A profile rail and a gear rack guide and drive one side of a printer's bridge. This part carries half their length on top of a steel beam. Datum: the joint between the halves, the rail's centreline, and the plane on which rail and rack stand. Sides are as seen from the joint.

- Beam: 80 mm wide, centred under the rail. It may end 867 mm from the joint.
- Rail: 28 mm wide, to 938 mm; M8 screws every 80 mm from 40 mm.
- Rack: back 68 mm to the right, pitch line at 90; seven M6 screws every 125.7 mm from 62.8, at 77 right.
- End stop: two M8 screws at 955.5 mm, 18 either side.
- Sensor target: M8 at 708 mm, 57 right, 3 mm above the plane.
- Earth screw: M4 at 895 mm, 78 right.
- Loads: 3,500 N down on the rail; 4,500 N along the rack, 1,640 N pushing it toward the rail.
- 24 a year.

Rail and rack must stay parallel, so one piece carries both. It is S235 flat bar, which can be welded to the beam, sawn to 968 mm. Welding will bend it, so its top is milled and tapped only afterwards, when frame and seat have been stress-relieved.

The bar is 130 mm wide. It starts flush with the beam's outer side and ends under the rack's pitch line, so 50 mm stand out past the beam. It is 16 mm thick under the rail, which gives full depth for M8 threads and stiffness where the beam ends early.

Between rail and rack I leave a land 54 mm wide and 3 mm high. The rail lies against one edge and the rack's back against the other. The pinion's 1,640 N thus goes into solid steel and not into the M6 screws. The land also lifts the sensor target to its height.

The part in build123d (millimetres):

```python
"""Mirrored Y seat, with the rack toward -y. Also has a thread for the frame's earth screw.

z = 0 is the bar's underside, 16 below the plane on which rail and rack stand.
"""

import math
from build123d import *

UP = Vector(0, 0, 1)
SIDES = (-1, 1)
CUT = Mode.SUBTRACT
FRAME_W = 2850
SILL = (80, 200)
BEAM = (80, 180)
SIDE_X = (FRAME_W - SILL[0]) / 2
RAIL = {30: dict(w=28, h=26, pitch=80, m=8, sink=12), 25: dict(w=23, h=22, pitch=60, m=6, sink=9)}
SHOULDER = 3
MODULE = 2
PINION_TEETH = 20
RACK_W = 24
RACK_HOLE_TEETH = 20
Y_RACK_TEETH = 280
PINION_R, TOOTH = MODULE * PINION_TEETH / 2, MODULE * math.pi
RACK_HOLE, RACK_BACK = RACK_W / 2 + 1, RACK_W - MODULE
SENSOR_OUT = 53
SENSOR_ALONG = 103
DOG_PAST = 8
BUFFER_L = 20
OVERTRAVEL = 10
STOP_BLOCK = (60, 25)
STOP_SCREWS = 36
Y_RANGE = (-5, 1395)  # the bridge's travel; at each end it leaves 120, the ISO 13854 gap for an arm
Y_SEAT, Y_RAIL_L = (130, 16), 1876
Y_PINION_Y = 480
TRUCK_YS = (370, 796)
Y_PITCH_X = FRAME_W / 2 - Y_SEAT[0]
Y_PINION_X = Y_PITCH_X - PINION_R
Y_STOP_YS = [y + move + s * (OVERTRAVEL + BUFFER_L + STOP_BLOCK[1] / 2) for y, move, s in zip(TRUCK_YS, Y_RANGE, SIDES)]
Y_RAIL_Y, Y_STOP_OFF = sum(Y_STOP_YS) / 2, (Y_STOP_YS[1] - Y_STOP_YS[0]) / 2
FRAME_EARTH = (895, 78)


def facing(point, way):
    """The place at a point whose z axis looks that way."""
    return Plane(origin=point, z_dir=way).location


def row(pitch, count):
    return [(k - (count - 1) / 2) * pitch for k in range(count)]


def block(x0, x1, y0, y1, z0, z1, mode=Mode.ADD):
    with Locations(((x0 + x1) / 2, (y0 + y1) / 2, (z0 + z1) / 2)):
        Box(abs(x1 - x0), abs(y1 - y0), abs(z1 - z0), mode=mode)


def holes(points, way, d, depth):
    """Holes whose mouths lie at the points and look that way."""
    with Locations(*[facing(p, way) for p in points]):
        Cylinder(d / 2, depth, align=(Align.CENTER, Align.CENTER, Align.MAX), mode=CUT)


def rail_holes(size, length):
    return row(RAIL[size]["pitch"], length // RAIL[size]["pitch"] + 1)


def rack_holes(teeth):
    return row(RACK_HOLE_TEETH * TOOTH, teeth // RACK_HOLE_TEETH)


def dogs(sensor, travel):
    return sensor + travel[0] - DOG_PAST, sensor + travel[1] + DOG_PAST


TRUCK_SENSOR = (Y_PINION_X + SENSOR_OUT - SIDE_X, SENSOR_ALONG)


def make_y_seat():
    """Runs along x from the rail's middle, with the rack toward +y; rail and rack lie against the land between them."""
    (w, t), pitch_line = Y_SEAT, SIDE_X - Y_PITCH_X
    with BuildPart() as part:
        block(0, Y_STOP_OFF + STOP_BLOCK[1] / 2, -BEAM[0] / 2, w - BEAM[0] / 2, 0, t)
        block(0, Y_RAIL_L / 2, RAIL[30]["w"] / 2, pitch_line - RACK_BACK, t, t + SHOULDER)
        holes([(u, 0, t) for u in rail_holes(30, Y_RAIL_L) if u > 0], UP, 8, t)
        holes([(u, pitch_line - RACK_HOLE, t) for u in rack_holes(Y_RACK_TEETH) if u > 0], UP, 6, t)
        holes([(dogs(Y_PINION_Y + SENSOR_ALONG, Y_RANGE)[1] - Y_RAIL_Y, -TRUCK_SENSOR[0], t + SHOULDER)], UP, 8, t + SHOULDER)
        holes([(Y_STOP_OFF, v, t) for v in row(STOP_SCREWS, 2)], UP, 8, t)
    return part.part


with BuildPart() as part:
    mirror(make_y_seat(), Plane.XZ)
    holes([(FRAME_EARTH[0], -FRAME_EARTH[1], Y_SEAT[1])], UP, 4, Y_SEAT[1])

result = part.part
```
